Inside a small 1:48 gearbox, this gear takes the drive from one axis and hands it back. It spins freely on a 5.4 mm acetal shaft, about 620 rpm faster than the shaft itself. All teeth are module 0.5 and both meshes have 11.2 mm centres. Heights are along the shaft from the gearbox seam. A 9-tooth acetal pinion, from -2.8 to 2.8 mm, drives it at 4:1. It drives a 27-tooth acetal gear, from 3.2 to 5 mm, at 1.5:1. Fixed and turning faces limit it to between -2.4 and 5.4 mm. On the neighbouring axis a crown gear's teeth sweep a radius of 6.9 mm up to -1.8 mm. When a wheel stalls, about 40 mN m goes through the gear, friction included. The box is greased, and 120,000 gears are needed a year.

Both ratios follow from the neighbours' teeth: 36 on the wheel and 18 on the pinion, moulded as one piece. The shaft and both mating gears are acetal, so this gear is nylon, which avoids running acetal on acetal.

The 5.6 mm bore leaves a rim of 1.3 mm under the 18 teeth, about 1.2 times their height. At stall they carry 40 / 4.5 = 8.9 N on a 1.8 mm face, about 25 MPa with a form factor of 0.4.

The wheel is 1.9 mm wide and sits within the length of the driving pinion. A hub 7.8 mm in diameter reaches down to the lower thrust face and passes the crown teeth with about 0.4 mm to spare. End play is 0.1 mm at each end.

The moulding gate lies in a recess 0.4 mm deep in the hub's end, so its stub can't rub on the thrust face.

CAD program (FreeCAD, mm):

```python
"""Idler gear. Runs loose on the output shaft."""

import math
import FreeCAD as App
import Part
from FreeCAD import Vector

PLAY = 0.2
SHAFT_D = 5.4
MODULE, PRESSURE_ANGLE, SHIFT, BACKLASH = 0.5, math.radians(20), 0.5, 0.1
MOTOR_TEETH = 8
FIRST_TEETH = 9
IDLER_TEETH = 36
SLEEVE_TEETH, SECOND_TEETH, LAST_TEETH, OUTPUT_TEETH = 18, 27, 12, 32  # the idler's pinion is a sleeve round the output shaft
TOOTH_FORMS = {  # shift, addendum and dedendum in modules; flare of the root in mm
    MOTOR_TEETH: (SHIFT, 0.75, 1.25, 0), FIRST_TEETH: (SHIFT, 0.85, 1.5, 0), IDLER_TEETH: (-SHIFT, 1.2, 1.25, 0.14),
    SLEEVE_TEETH: (SHIFT, 0.85, 1.3, 0.04), SECOND_TEETH: (-SHIFT, 1.05, 1.25, 0.14), LAST_TEETH: (SHIFT, 0.9, 1.35, 0.04), OUTPUT_TEETH: (0, 1.05, 1.25, 0.06)}
IDLER_Z = (-2.3, 0.4, 2.3, 5.3)  # hub, wheel, pinion
IDLER_HUB = 7.8
MARK_D = 1
GATE_RECESS = (2, 0.4)  # the gate's stub stays below the gear's face
IDLER_GATE = (IDLER_HUB + SHAFT_D + PLAY) / 4


def half_tooth(teeth, shift, radius, thinned):
    """Half the angle that an involute tooth spans at that radius."""
    pitch = MODULE * teeth / 2
    angle = math.acos(min(pitch * math.cos(PRESSURE_ANGLE) / radius, 1))
    thickness = MODULE * (math.pi / 2 + 2 * shift * math.tan(PRESSURE_ANGLE)) - thinned
    return thickness / (2 * pitch) + math.tan(PRESSURE_ANGLE) - PRESSURE_ANGLE - math.tan(angle) + angle


def gear_outline(teeth):
    """A spur gear with a tooth on +x; the pinions are shifted out."""
    (shift, addendum, dedendum, flare), pitch = TOOTH_FORMS[teeth], MODULE * teeth / 2
    root, tip = pitch + MODULE * (shift - dedendum), pitch + MODULE * (shift + addendum)
    foot = max(root, pitch * math.cos(PRESSURE_ANGLE))

    def point(tooth, side, radius):
        angle = 2 * math.pi * tooth / teeth + side * (half_tooth(teeth, shift, radius, BACKLASH / 2) + flare / root * (radius < foot))
        return Vector(radius * math.cos(angle), radius * math.sin(angle), 0)

    edges = []
    for tooth in range(teeth):
        if foot > root:
            edges.append(Part.LineSegment(point(tooth, -1, root), point(tooth, -1, foot)).toShape())
        edges.append(Part.Arc(*(point(tooth, -1, radius) for radius in (foot, (foot + tip) / 2, tip))).toShape())
        edges.append(Part.LineSegment(point(tooth, -1, tip), point(tooth, 1, tip)).toShape())
        edges.append(Part.Arc(*(point(tooth, 1, radius) for radius in (tip, (foot + tip) / 2, foot))).toShape())
        if foot > root:
            edges.append(Part.LineSegment(point(tooth, 1, foot), point(tooth, 1, root)).toShape())
        edges.append(Part.LineSegment(point(tooth, 1, root), point(tooth + 1, -1, root)).toShape())
    return Part.Face(Part.Wire(edges))


def gate_recess():
    """A dimple that opens downward from z = 0."""
    return Part.makeCone(GATE_RECESS[0] / 2, GATE_RECESS[0] / 2 - GATE_RECESS[1] / 2, GATE_RECESS[1])


levels = IDLER_Z
hub = IDLER_HUB
wheel_teeth = IDLER_TEETH
pinion_teeth = SLEEVE_TEETH
pinion_turned = 0
bore = SHAFT_D + PLAY
gate = Vector(IDLER_GATE, 0, IDLER_Z[0])

gear = Part.makeCylinder(hub / 2, levels[1] - levels[0], Vector(0, 0, levels[0]))
wheel = gear_outline(wheel_teeth).translated(Vector(0, 0, levels[1]))
wheel = wheel.extrude(Vector(0, 0, levels[2] - levels[1]))
pinion = gear_outline(pinion_teeth).rotated(Vector(0, 0, 0), Vector(0, 0, 1), pinion_turned)
pinion = pinion.translated(Vector(0, 0, levels[2])).extrude(Vector(0, 0, levels[3] - levels[2]))
gear = gear.fuse(wheel).fuse(pinion).removeSplitter()

height = levels[3] - levels[0]
gear = gear.cut(Part.makeCylinder(bore / 2, height, Vector(0, 0, levels[0])))
gear = gear.cut(Part.makeCylinder(MARK_D / 2, height, Vector(0, MODULE * wheel_teeth / 2 - 2.3 * MARK_D, levels[0])))
gear = gear.cut(gate_recess().translated(gate))

result = gear
Part.show(result)
```
